This part holds the stator of a 1.5 kW motor and gets rid of its heat in still indoor air. Take the lower end face as z = 0; the frame is 150 mm long.

The steel stator is 125.2 mm across and stands from z = 24 to 114. It must stay gripped at 130 °C against 11 N m. The lower end shield has a 124 mm spigot and the upper one a 125 mm spigot, each 4 mm long. Four M5 tie bolts run past on a 143 mm circle, from 45°.

On the -x side, 70 mm from the axis, sit a terminal block 56 mm wide (two M5 at y = ±9.5, z = 82.5) and a lead plate (two M4 at y = ±9.5, z = 129). Three leads enter there through 13 mm holes at y = -19, 0 and 19, z = 138. A sensor socket, M10 × 0.75, faces +y at z = 139. Keep within 160 mm across, for a screwdriver outside. We build 600 a year.

Fins and a flat for the terminals run the whole length, so the frame is sawn from one extruded profile of 6063-T6: about 90 m a year. Only the bores, end faces, holes and the sensor socket's seat are machined.

The bore is 125 mm, 0.2 mm tight on the stator. Heated by 110 K, aluminium outgrows steel by about 11 × 10⁻⁶ × 125 × 110 = 0.15 mm, so some grip remains. A pin, in a hole through the pad, locks the stator as well. The bore narrows to 122 mm below z = 24, which gives the stator its shoulder.

The wall is 5.5 mm to the fin roots at 136 mm. There are 43 fins, 7 mm high, 4 mm thick at the root and 3 mm at the tip. Four are left out where the tie bolts pass, 1 mm clear of the wall. The pad is 58 mm wide and leaves at least 7.5 mm of metal for threads. Black anodising helps the frame to radiate.

The model, in CadQuery:

```python
"""Motor frame."""

import math
import cadquery as cq

FLANGE_Z = 286
FLANGE_T = 22
MOTOR_Z = FLANGE_Z + FLANGE_T
BASE_T = 8
FRAME_Z = MOTOR_Z + BASE_T
FRAME_D, FRAME_L, FINS, FIN_ROOT_D, FIN_T = 150, 150, 56, 136, (4, 3)
FRAME_RAW_BORE = 122
FRAME_FOOT_BORE = 124
FRAME_SPIGOT_L = 4
PAD_X = -70
PAD_HALF = 29
STATOR_D = 125
STACK_Z = 340
STATOR_PIN = (3, 12)  # its hole is drilled on into the stack after shrinking, so it holds both ways without play
TIE_BOLTS = 4
PROBE_SOCKET_AT, PROBE_SOCKET_THREAD, PROBE_SOCKET_SPOT_D, PROBE_SOCKET_TAIL = (0, 67.5, 455), (10, 0.75), 16, 15  # IEC 61076-2-104 M8 A
BLOCK_Z = 392
POLE_STEP = 19
BLOCK_SCREW_RISE = 6.5
LINK_T = 2
LINK_Z = 453
LINK_HOLE_D = 13
PLATE_Z = 451
PLATE_SCREW_DROP = 6
POLES = [-POLE_STEP, 0, POLE_STEP]
BETWEEN_POLES = [-POLE_STEP / 2, POLE_STEP / 2]
STATOR_PIN_Z = BLOCK_Z + BLOCK_SCREW_RISE


def polar(r, degrees):
    return r * math.cos(math.radians(degrees)), r * math.sin(math.radians(degrees))


def trace(points):
    """The lines (a, b) and arcs (a, middle, b) of a closed outline. A corner may end in a radius."""
    stops = []
    for before, point, after in zip(points[-1:] + points[:-1], points, points[1:] + points[:1]):
        here = complex(*point[:2])
        if len(point) == 2:
            stops.append([here])
            continue
        back, on = ((complex(*p[:2]) - here) / abs(complex(*p[:2]) - here) for p in (before, after))
        half = math.acos((back / on).real) / 2
        reach, crown = point[2] / math.tan(half), point[2] / math.sin(half) - point[2]
        stops.append([here + back * reach, here + (back + on) / abs(back + on) * crown, here + on * reach])
    runs = [run for stop, after in zip(stops, stops[1:] + stops[:1]) for run in (stop, [stop[-1], after[0]]) if abs(run[0] - run[-1]) > 1e-6]
    return [[cq.Vector(p.real, p.imag, 0) for p in run] for run in runs]


def outline(points):
    edges = [cq.Edge.makeLine(*run) if len(run) == 2 else cq.Edge.makeThreePointArc(*run) for run in trace(points)]
    return cq.Wire.assembleEdges(edges)


def frame_section():
    """The extrusion: fins all round, but for the terminals' pad and the four tie bolts."""
    root, tip = FIN_ROOT_D / 2, FRAME_D / 2
    fin = [(root, -FIN_T[0] / 2, 1), (tip, -FIN_T[1] / 2, 1.2), (tip, FIN_T[1] / 2, 1.2), (root, FIN_T[0] / 2, 1)]
    points = []
    for k in range(FINS):
        turn = complex(*polar(1, 360 * k / FINS))
        if k == FINS // 2:
            foot = -math.sqrt(root**2 - (PAD_HALF - 1) ** 2)
            points += [(foot, PAD_HALF - 1, 1), (PAD_X, PAD_HALF, 1), (PAD_X, -PAD_HALF, 1), (foot, 1 - PAD_HALF, 1)]
        elif k % (FINS // TIE_BOLTS) == FINS // TIE_BOLTS // 2:
            points.append(polar(root, 360 * k / FINS))
        elif abs(k - FINS // 2) > 4:
            for x, y, radius in fin:
                p = complex(x, y) * turn
                points.append((p.real, p.imag, radius))
    return points


def frame_outline():
    """The turned faces, in a tube that takes in the fins."""
    seat, foot, shoulder = STATOR_D / 2, FRAME_FOOT_BORE / 2, STACK_Z - FRAME_Z
    return [
        (FRAME_D / 2 + 1, 0),
        (foot + 0.7, 0),
        (foot, 0.7),
        (foot, FRAME_SPIGOT_L + 1),
        (FRAME_RAW_BORE / 2, FRAME_SPIGOT_L + 1),
        (FRAME_RAW_BORE / 2, shoulder),
        (seat, shoulder),
        (seat, FRAME_L - 0.7),
        (seat + 0.7, FRAME_L),
        (FRAME_D / 2 + 1, FRAME_L),
    ]


turned = cq.Workplane("XZ").polyline(frame_outline()).close().revolve(360, (0, 0, 0), (0, 1, 0))
frame = cq.Workplane("XY").add(outline(frame_section())).toPending().extrude(FRAME_L).intersect(turned)

for d, ys, z in (
    (LINK_HOLE_D, POLES, LINK_Z + LINK_T / 2),
    (5, BETWEEN_POLES, BLOCK_Z + BLOCK_SCREW_RISE),
    (4, BETWEEN_POLES, PLATE_Z - PLATE_SCREW_DROP),
    (STATOR_PIN[0], [0], STATOR_PIN_Z),
):
    on_pad = cq.Workplane("YZ", origin=(PAD_X, 0, z - FRAME_Z))
    frame = frame.cut(on_pad.pushPoints([(y, 0) for y in ys]).circle(d / 2).extrude(20))

x, y, z = PROBE_SOCKET_AT
probe_socket_place = cq.Workplane("XZ", origin=(x, y, z - FRAME_Z))
frame = frame.cut(probe_socket_place.circle(PROBE_SOCKET_SPOT_D / 2).extrude(-10))
frame = frame.cut(probe_socket_place.circle(PROBE_SOCKET_THREAD[0] / 2).extrude(PROBE_SOCKET_TAIL))

result = frame
```
